Pupils press, read and plug into the upper cover of a robot's controller. From the centre of the controller's underside, x toward the tail, the lower half fills 87.8 × 55.8 mm up to z 24, and up to z 26 beside the ports; the circuit board's top is at z 26, with 2.2 mm screws coming up through it at (−24, ±10) and (21, ±13), port sockets 12.2 wide and 4.75 high at x −16, 0 and 16 on both sides, a micro USB socket in front at y 0, z 28, a lamp at y −8, and 25 lights 6.4 apart round (−1, 0). Buttons stand at (32, 0), 14.4 across, with 7.8 wide ones beside it out to y ±20, and at (−32, 16), 8 across; kit pins pass the corners at (±40, ±24) in 7.8 mm, shouldered 7.0 in; it must survive 0.75 m falls, 150,000 a year.

The sockets reach z 30.75, so the inside of the roof lies at 30.8. The roof is 1.1 mm thick, thin enough for the lights to show through white ABS without 25 windows.

Four posts come down to the board and clamp it as the screws pull from below; their pilot holes stop under the outer face. At the corners, solid blocks hold the 4.85 mm pin holes. The side walls are 1.4 mm thick and step up to z 26 along the ports, where each opening leaves up to 0.1 mm a side beside its socket.

The buttons have 0.2 mm of gap. Behind the USB opening, cheeks and ribs close round the socket, so a knock on the plug goes into the cover and not into the solder.

It is injection moulded, with slides for all four sides; the front one forms the USB and lamp openings.

CAD program (CadQuery, mm):

```python
"""Hub top."""

import math
import cadquery as cq

M = 8  # module
PLAY = 0.1  # every face stands back from the grid by this
THICK = M - 2 * PLAY
BORE = 4.85
SINK_D, SINK_H = 6.2, 0.8  # its counterbore
LEAD_IN = 0.15
RING_R = 3.65
DRAFT = 0.6
SLOPE = math.tan(math.radians(DRAFT))
HUB_L, HUB_W, HUB_H = 11 * M - 2 * PLAY, 7 * M - 2 * PLAY, 4 * M - PLAY
HUB_WALL, LID_T = 1.4, 1.1
HUB_SEAM, PORT_SEAM, PORT_RUN = 3 * M, 26, 24.4
CORNERS = [(sx * 5 * M, sy * 3 * M) for sx in (-1, 1) for sy in (-1, 1)]
PORT_X = (-2 * M, 0, 2 * M)
HUB_SCREWS = [(-24, -10), (-24, 10), (21, -13), (21, 13)]
BOARD_Z = 25
BOARD_T = 1
BOARD_TOP = BOARD_Z + BOARD_T
USB_Z = 28
LAMP_Y = -M
USB_L = 5.4
CENTRE_AT, CENTRE_D, DISH_D = (4 * M, 0), 14.4, 17.6
ARROW_W = 7.8
ARROW_REACH = 20
RADIO_AT, RADIO_D = (-4 * M, 2 * M), 8
BUTTON_GAP = 0.2
SOCKET_W = 12.2


def level(z, at=(0, 0)):
    return cq.Workplane("XY", origin=(*at, z))


def end(x, z=0):
    """A plane across x; the sketch's y is the piece's z."""
    return cq.Workplane("YZ", origin=(x, 0, z))


def post(at, radius, z0, z1):
    """A round post or cored hole with this radius at its far end z1."""
    height = abs(z1 - z0)
    return cq.Workplane(
        obj=cq.Solid.makeCone(
            radius + height * SLOPE, radius, height,
            pnt=cq.Vector(*at, z0), dir=cq.Vector(0, 0, z1 - z0),
        )
    )


def turned(points):
    """A solid of revolution about z from (radius, z) points."""
    return cq.Workplane("XZ").polyline(points).close().revolve(360, (0, 0, 0), (0, 1, 0))


def mouth(narrow):
    """Half profile of a pin hole from its face inward, ending at its narrowest place."""
    wide = BORE / 2 + (narrow - SINK_H) * SLOPE
    return [(SINK_D / 2 + 0.03, 0), (SINK_D / 2 - 0.03, -SINK_H), (wide + LEAD_IN, -SINK_H), (wide, -SINK_H - LEAD_IN), (BORE / 2, -narrow)]


THROUGH_HOLE = turned([(0, 0), *mouth(THICK / 2), *[(r, -THICK - z) for r, z in mouth(THICK / 2)[-2::-1]], (0, -THICK)])


def hub_blank():
    """The hub's outside above the seam, which rises along the ports."""
    step = PORT_SEAM - HUB_SEAM
    ports = (
        cq.Workplane("XZ")
        .polyline([(-PORT_RUN - step, HUB_SEAM), (PORT_RUN + step, HUB_SEAM), (PORT_RUN, PORT_SEAM), (-PORT_RUN, PORT_SEAM)])
        .close()
        .extrude(HUB_W, both=True)
    )
    return (
        level(HUB_SEAM)
        .rect(HUB_L, HUB_W)
        .extrude(HUB_H - HUB_SEAM)
        .edges("|Z")
        .fillet(THICK / 2)
        .faces(">Z")
        .edges()
        .fillet(0.6)
        .cut(ports)
    )


def usb_outline(grow):
    w, h = 3.45 + grow, 0.95 + grow
    return (
        cq.Sketch()
        .polygon([(-w, h), (-w, -h + 0.9), (0.9 - w, -h), (w - 0.9, -h), (w, -h + 0.9), (w, h), (-w, h)])
        .vertices()
        .fillet(0.3 + grow / 2)
        .reset()
    )


def dish():
    """The hollow round the centre button, about its axis."""
    return turned([(0, HUB_H - 0.45), (CENTRE_D / 2, HUB_H - 0.45), (DISH_D / 2, HUB_H), (0, HUB_H)])


ceiling = HUB_H - LID_T
top = hub_blank()

# the hollow, clear of the corner rings
a, b = HUB_L / 2 - HUB_WALL, HUB_W / 2 - HUB_WALL
c, d = 5 * M - RING_R, 3 * M - RING_R
top = top.cut(
    level(HUB_SEAM)
    .polyline([(a, -d), (a, d), (c, d), (c, b), (-c, b), (-c, d), (-a, d), (-a, -d), (-c, -d), (-c, -b), (c, -b), (c, -d)])
    .close()
    .extrude(ceiling - HUB_SEAM, taper=DRAFT)
)

# pin holes and the corner recesses at the seam
for x, y in CORNERS:
    top = top.cut(THROUGH_HOLE.translate((x, y, HUB_H)))
top = top.cut(
    level(HUB_SEAM)
    .rarray(2 * (5 * M - 2.6 + 5), 2 * (3 * M - 2.6 + 5), 2, 2)
    .rect(10, 10)
    .extrude(0.7)
)
top = top.cut(level(HUB_SEAM).pushPoints(CORNERS).circle(SINK_D / 2 + 0.03).extrude(PLAY))

# port openings
rise = ceiling - PORT_SEAM
lean = rise * SLOPE
for x in PORT_X:
    top = top.cut(
        level(PORT_SEAM, (x, 0))
        .rect(SOCKET_W + 0.2, 2 * HUB_W)
        .workplane(offset=rise)
        .rect(SOCKET_W + 0.2 - 2 * lean, 2 * HUB_W - 2 * lean)
        .loft(ruled=True)
    )

# screw posts
for at in HUB_SCREWS:
    top = top.union(post(at, 2.2, ceiling, BOARD_TOP))
    top = top.cut(post(at, 0.87, BOARD_TOP, ceiling + 0.2))

# buttons
top = top.cut(level(HUB_H, CENTRE_AT).circle(CENTRE_D / 2 + BUTTON_GAP).extrude(-LID_T))
top = top.cut(
    level(HUB_H, CENTRE_AT)
    .slot2D(2 * (ARROW_REACH + BUTTON_GAP), ARROW_W + 2 * BUTTON_GAP, 90)
    .extrude(-LID_T)
)
top = top.cut(level(HUB_H, RADIO_AT).circle(RADIO_D / 2 + BUTTON_GAP).extrude(-LID_T))
top = top.cut(dish().translate((*CENTRE_AT, 0)))

# for a micro USB B plug
top = top.cut(end(-HUB_L / 2, USB_Z).placeSketch(usb_outline(0.25)).extrude(HUB_WALL + 0.2))
top = top.cut(end(-HUB_L / 2, USB_Z).center(LAMP_Y, 0).circle(0.9).extrude(HUB_WALL + 0.2))
top = top.cut(
    end(-HUB_L / 2, USB_Z)
    .placeSketch(usb_outline(0.75), usb_outline(0.25).moved(cq.Location(cq.Vector(0, 0, 0.7))))
    .loft()
)

# cheeks and ribs that take a knock on the plug off the socket's legs
for y0, y1, z0 in ((3.8, 4.9, USB_Z - 0.5), (1.2, 2.3, USB_Z + 1.3)):
    top = top.union(
        end(HUB_WALL - HUB_L / 2 - 0.3, (z0 + ceiling) / 2)
        .pushPoints([(-(y0 + y1) / 2, 0), ((y0 + y1) / 2, 0)])
        .rect(y1 - y0, ceiling - z0)
        .extrude(USB_L)
    )

result = top
```
